The camera gimbal of our drone comes off by hand for transport. It slides on from the front, under the belly, onto the piece that I'd like you to design. Datum: belly surface, centre of the mount, z up, front toward −y.

- Belly: two 2.2 mm screws at y = ±15, each in a spigot 4.6 mm across and 1.2 mm high. A moulding pip, 3 mm across and 1.2 mm high, stands at (6.5, 13).
- Gimbal plate: top at z = −5.6. Its two pairs of hooks leave 22.9 mm between their tips and 28.4 mm between their walls, with undersides at z = −3.4. A wall stops at y = −22, and two sprung barbs click in behind y = 22.1. They must be bent down about 1 mm on the way in.
- A contact block of 9 x 7 x 4 mm sits in the centre, flush with the lower face.

The gimbal weighs 255 g and pulls with 13 N in a hard landing. 60,000 a year, outdoors.

The hooks need a T-shaped rail: a neck 22 mm wide and a flange 28 mm wide, 2 mm thick, from z = −3.5 to −5.5. That leaves 0.1 mm of play above and below. The rail is 44 mm long, so wall and barbs hold it between them.

Glass-filled nylon wears well under the sliding hooks. At 13 N each hook carries about 3.3 N on a 3 mm overhang, some 2 MPa, so stiffness and wear matter more than strength.

At the front, the flange's upper face ramps down by 1.3 mm over 5 mm. The hooks ride up it while the barbs bend their tongue.

A solid neck would sink, so eight pockets core it from above down to the 2 mm flange. One of them also takes the belly's pip. Two shallow 4.9 mm bores locate on the spigots. The screw heads lie in wells from z = −3 down, out of the sliding plate's way. A window in the middle holds the contact block.

CAD program (CadQuery, mm):

```python
"""Gimbal rail."""

import math
import cadquery as cq

SIDES = (1, -1)
DRAFT = 1
SCREW_CLEAR = 2.6
SCREW_HEAD = 4.8
BOSS_D = 5
RAIL = (14, 22, 5.5)
RAIL_NECK = 11
RAIL_SCREW_Y = 15
RAIL_SPIGOT = 1.2
RAIL_SEAT = 3
RAIL_RAMP = (5, 1.3)  # the lead-in on the flange's front end


def tan(degrees):
    return math.tan(math.radians(degrees))


def block(xs, ys, z0, z1, r=0, draft=DRAFT):
    """A pad or pocket over xs and ys at z0, with corner radius r, that narrows toward z1."""
    sections = []
    for z, less in ((z0, 0), (z1, abs(z1 - z0) * tan(draft))):
        section = cq.Sketch().rect(abs(xs[1] - xs[0]) - 2 * less, abs(ys[1] - ys[0]) - 2 * less)
        if r:
            section = section.vertices().fillet(max(r - less, r / 4)).reset()
        sections.append(section.moved(cq.Location(cq.Vector(sum(xs) / 2, sum(ys) / 2, z))))
    return cq.Workplane("XY").placeSketch(*sections).loft(ruled=True)


CONTACTS = (9, 7)


def rail_well(y):
    """A screw's hole, with the spigot's recess above and the head's well below."""
    head = SCREW_HEAD / 2 - 0.1
    profile = [
        (0, 0),
        (BOSS_D / 2 - 0.05, 0),
        (BOSS_D / 2 - 0.05, -RAIL_SPIGOT),
        (SCREW_CLEAR / 2, -RAIL_SPIGOT),
        (SCREW_CLEAR / 2, -RAIL_SEAT),
        (head, -RAIL_SEAT),
        (head + (RAIL[2] - RAIL_SEAT) * tan(DRAFT), -RAIL[2]),
        (0, -RAIL[2]),
    ]
    return cq.Workplane("XZ", origin=(0, y, 0)).polyline(profile).close().revolve(360, (0, 0, 0), (0, 1, 0))


def rail_ramp(s):
    """The hooks ride up these while the plate's barbs bend its tongue down."""
    front, top = -RAIL[1], 2 - RAIL[2]
    wedge = [(front + RAIL_RAMP[0], top), (front - 1, top), (front - 1, top - RAIL_RAMP[1] * (1 + 1 / RAIL_RAMP[0]))]
    start = RAIL_NECK + 0.05
    return cq.Workplane("YZ", origin=(s * start, 0, 0)).polyline(wedge).close().extrude(s * (RAIL[0] + 1 - start))


wide, long, high = RAIL
floor = 2 - high

rail = block((-wide, wide), (-long, long), floor, -high, 1).union(
    block((-RAIL_NECK, RAIL_NECK), (-long + 0.2, long - 0.2), floor, 0, 1)
)

for s in SIDES:
    for t in SIDES:
        rail = rail.cut(block((s * 3.7, s * (RAIL_NECK - 1.6)), (t * 6, t * (long - 1.8)), 0, floor, 1))

for s in SIDES:
    rail = (
        rail.cut(block((-2.3, 2.3), (s * 6, s * (RAIL_SCREW_Y - 3.7)), 0, floor, 1))
        .cut(block((s * 6, s * (RAIL_NECK - 1.6)), (-4.5, 4.5), 0, floor, 1))
        .cut(rail_ramp(s))
        .cut(rail_well(s * RAIL_SCREW_Y))
    )

rail = rail.cut(
    block(
        (-CONTACTS[0] / 2 - 0.05, CONTACTS[0] / 2 + 0.05),
        (-CONTACTS[1] / 2 - 0.05, CONTACTS[1] / 2 + 0.05),
        -high,
        0,
        0,
        -0.5,
    )
)

result = rail
```
